- The soft tip with which a robot finger or thumb pinches and feels. Datum: centre of the sensor board, on the metal carrier's face; y toward the nose, z out. Sizes in mm.
- Carrier: 14.2 wide, from y −13.4 to 11.2.
- Board: 11 × 20.6, its top 0.4 below the face. Hall chips at (0, ±8.2) and (±2.5, 0); a magnet, 2 × 0.5, over each, its underside at z 2.1. Each chip has a capacitor 2.3 from its centre along y: toward the nose at (0, −8.2) and (−2.5, 0), away from it at the other two. To be kept free: 2.2 × 3.4 up to z 1.5 over a chip's body, and 4.1 × 4.6 up to z 0.5, set 0.6 toward the capacitor, over its legs and capacitor.
- A hard cover, about 19 wide, surrounds the carrier. Its edge stands at z 0.6 at y −14.3, 2.7 at y 2.6, and −0.2 at y 13.9, where the cover ends. The pad must continue its shape.
- Bonded to board and carrier.
- Load: 10 N on a finger, 15 N on the thumb, pressed or dragged; 140 N at most.
- Small things are pinched at the very end.
- 1,200 a year.

A pinch happens at the nose, so the pad wraps round it and reaches about 3 mm beyond the metal carrier. The foremost magnet, at y = 8.2, lies just behind that spot.

The pad is moulded in silicone. Its outside carries on the cover's curves, but stands 0.5 mm beyond the cover at the nose, and is about 19 mm wide. Its lower edge follows the cover's seam. Inside the seam a foot reaches down between the cover's walls and is bonded all over the carrier, so a grip on the flat of the pad goes mostly into metal. The pad overhangs the carrier by 2.4 mm a side and 3 mm at the nose, and rests there on the cover's edge, so a pinch at the very end loads the cover too.

There are 5 to 6 mm of silicone over the carrier along the gripping part. The magnets sit low in it, in 2 mm pockets behind 1.4 mm necks, where they stay close to the chips. Close rooms for the chips are filled by the bonding silicone, which leaves no air to collapse at 140 N.

The mould parts along the seam, so any flash falls at the joint with the cover.

CAD program (CadQuery, mm):

```python
"""Tip pad. Its seam and outside are drawn from the fingertip's joint, with z along the finger and y toward the grip; on_tip_face brings them to the brief's datum."""

import math
import cadquery as cq

DRAFT = 1                                       # degrees
SLOPE = math.tan(math.radians(DRAFT))
NECK_END = 24
TIP_PAD_AT, TIP_PAD_TILT = (1.5, 38), 9         # the middle of the face under the pad, which falls toward the nose
PAD_CARRIER_SIDE = [(7.1, -13.4, 1.5), (7.1, 11.2, 5.2)]
TIP_SEAM = [(4.3, NECK_END), (4.4, 33), (3.8, 41), (1.8, 46.8), (-1.4, 52.6)]
TIP_PAD_ROWS = [(23, 9.2, 4.5, 8.2, 7.6, 0.5, 0.9, 6), (28, 9.5, 4.5, 8.2, 7.8, 0.5, 0.9, 6), (34, 9.5, 4.5, 8.1, 7.8, 0.5, 0.9, 6), (41, 9, 3.9, 7.3, 7.3, 0.5, 0.9, 5.4),
                (46, 8.4, 2.3, 5.4, 6.7, 0.5, 0.9, 3.6), (49.5, 7.2, 0.5, 2.9, 5.6, 0.5, 0.9, 1.4), (51.4, 5.2, -0.6, 0.9, 3.9, 0.4, 0.9, -0.1), (52.2, 2.4, -1, -0.2, 1.7, 0.3, 0.9, -0.8)]
TIP_PAD_NOSE = 26                               # where the pad's slanted end reaches its crest
SENSOR, SENSOR_T, SENSOR_CORNER, SENSOR_SUNK = (11, 20.6), 0.8, 4, 1.2
TAXELS = [(0, -8.2), (-2.5, 0), (2.5, 0), (0, 8.2)]      # the last lies under a fingertip's nose
CHIP_ROOM = (2.2, 3.4, 1.5)
LEG_ROOM = (4.1, 4.6, 0.5)
MAGNET_D, MAGNET_H, MAGNET_LIP, MAGNET_UP = 2, 0.5, 0.3, 2.1
PAD_H = 3.8


def even(rows, count):
    """Rows at even steps, on curves that pass through the given ones and never overshoot them."""
    steps = [math.hypot(b[0] - a[0], b[1] - a[1]) for a, b in zip(rows, rows[1:])]
    rates = [[(v - u) / h for u, v in zip(a, b)] for a, b, h in zip(rows, rows[1:], steps)]
    slopes = [rates[0], *([2 * p * q / (p + q) if p * q > 0 else 0 for p, q in zip(a, b)] for a, b in zip(rates, rates[1:])), rates[-1]]
    out = []
    for i in range(count):
        s, k = i * sum(steps) / (count - 1), 0
        while k < len(steps) - 1 and s > steps[k]:
            s, k = s - steps[k], k + 1
        t, h = s / steps[k], steps[k]
        out.append([(1 + 2 * t) * (1 - t) ** 2 * a + t * (1 - t) ** 2 * h * p + t * t * (3 - 2 * t) * b + t * t * (t - 1) * h * q
                    for a, b, p, q in zip(rows[k], rows[k + 1], slopes[k], slopes[k + 1])])
    return out


def saddle(z, half, wall, crest, back, crown, full, knee, foot, blend):
    """A cover's section at height z: a crowned back, blended shoulders, bowed flanks, and drafted side walls down to y = foot."""
    way = math.copysign(1, foot - crest)
    top = cq.Vector(0, crest - way * crown * (1 - blend) / (1 + blend), z)
    shoulder = cq.Vector(back, crest + way * crown, z)
    bow = cq.Vector(back + full * (half - back), knee, z)
    a, b = shoulder + (top - shoulder) * blend, shoulder + (bow - shoulder) * (2 * blend)
    c, d = cq.Vector(half, wall, z), cq.Vector(half + SLOPE * abs(foot - wall), foot, z)

    def flip(p):
        return cq.Vector(-p.x, p.y, p.z)

    runs = [(d, c), (c, bow, b), (b, shoulder, a)]
    runs = [*runs, (a, top, flip(a)), *([flip(p) for p in reversed(run)] for run in reversed(runs)), (flip(d), d)]
    return cq.Wire.assembleEdges([cq.Edge.makeBezier(list(run)) if len(run) > 2 else cq.Edge.makeLine(*run) for run in runs])


def skin(rows, foot, blend, count):
    """The solid lofted along z through saddle sections."""
    return cq.Workplane(obj=cq.Solid.makeLoft([saddle(*row, foot, blend) for row in even(rows, count)]))


TIP_FACE = cq.Plane(origin=(0, *TIP_PAD_AT), xDir=(-1, 0, 0),
                    normal=(0, math.cos(math.radians(TIP_PAD_TILT)), math.sin(math.radians(TIP_PAD_TILT))))


def on_tip_face(body):
    """What was drawn on an end segment, in the axes of the face under its pad."""
    return cq.Workplane(obj=body.val().moved(cq.Location(TIP_FACE).inverse))


def beyond_seam():
    """The side of a fingertip that its pad takes."""
    return (
        cq.Workplane("YZ")
        .moveTo(*TIP_SEAM[0])
        .spline(TIP_SEAM[1:], includeCurrent=True)
        .lineTo(TIP_SEAM[-1][0], 100)
        .lineTo(50, 100)
        .lineTo(50, NECK_END - 2.4)
        .close()
        .extrude(50, both=True)
    )


def capacitor_side(x, y):
    """The way along its board in which a chip's capacitor lies."""
    return 1 if x + y < 0 else -1


def taxel_room():
    """The hollows of a touch pad: a close room for each Hall chip, and over it a neck and a pocket for the magnet. All are filled with neutral-curing (alkoxy) RTV silicone as the pad is bonded on."""
    room = cq.Workplane().pushPoints(TAXELS).circle(MAGNET_D / 2 - MAGNET_LIP).extrude(MAGNET_UP)
    for (*size, top), shift in ((CHIP_ROOM, 0), (LEG_ROOM, (LEG_ROOM[1] - CHIP_ROOM[1]) / 2)):
        room = room.union(
            cq.Workplane(origin=(0, 0, top))
            .pushPoints([(x, y + capacitor_side(x, y) * shift) for x, y in TAXELS])
            .rect(*size)
            .extrude(SENSOR_T - SENSOR_SUNK - top)
            .edges("|Z")
            .fillet(0.5)
        )
    magnets = cq.Workplane(origin=(0, 0, MAGNET_UP)).pushPoints(TAXELS).circle(MAGNET_D / 2).extrude(MAGNET_H)
    return room.union(magnets)


def pad_spigot():
    """Locates a pad in its sensor's seat, and is bonded all over the board."""
    return cq.Workplane().rect(*SENSOR).extrude(SENSOR_T - SENSOR_SUNK).edges("|Z").fillet(SENSOR_CORNER)


def tip_pad_skin():
    y, z = TIP_SEAM[0]
    nose = (
        cq.Workplane("YZ")
        .polyline([(y + 0.8, z - 0.1), (TIP_PAD_ROWS[0][3] + 0.4, TIP_PAD_NOSE), (12, z - 2), (y + 0.8, z - 2)])
        .close()
        .extrude(20, both=True)
    )
    return on_tip_face(skin(TIP_PAD_ROWS, -3, 0.25, 21).cut(nose))


def tip_pad_foot():
    """Reaches down between the cover's walls to the carrier, and is bonded all over it."""
    (x, y0, r0), (_, y1, r1) = PAD_CARRIER_SIDE
    return (
        cq.Workplane(origin=(0, y0, 0))
        .box(2 * x, y1 - y0, PAD_H, centered=(True, False, False))
        .edges("|Z and <Y").fillet(r0)
        .edges("|Z and >Y").fillet(r1)
        .cut(on_tip_face(beyond_seam()))
    )


result = (
    tip_pad_skin()
    .intersect(on_tip_face(beyond_seam()))
    .union(tip_pad_foot())
    .union(pad_spigot())
    .cut(taxel_room())
)
```
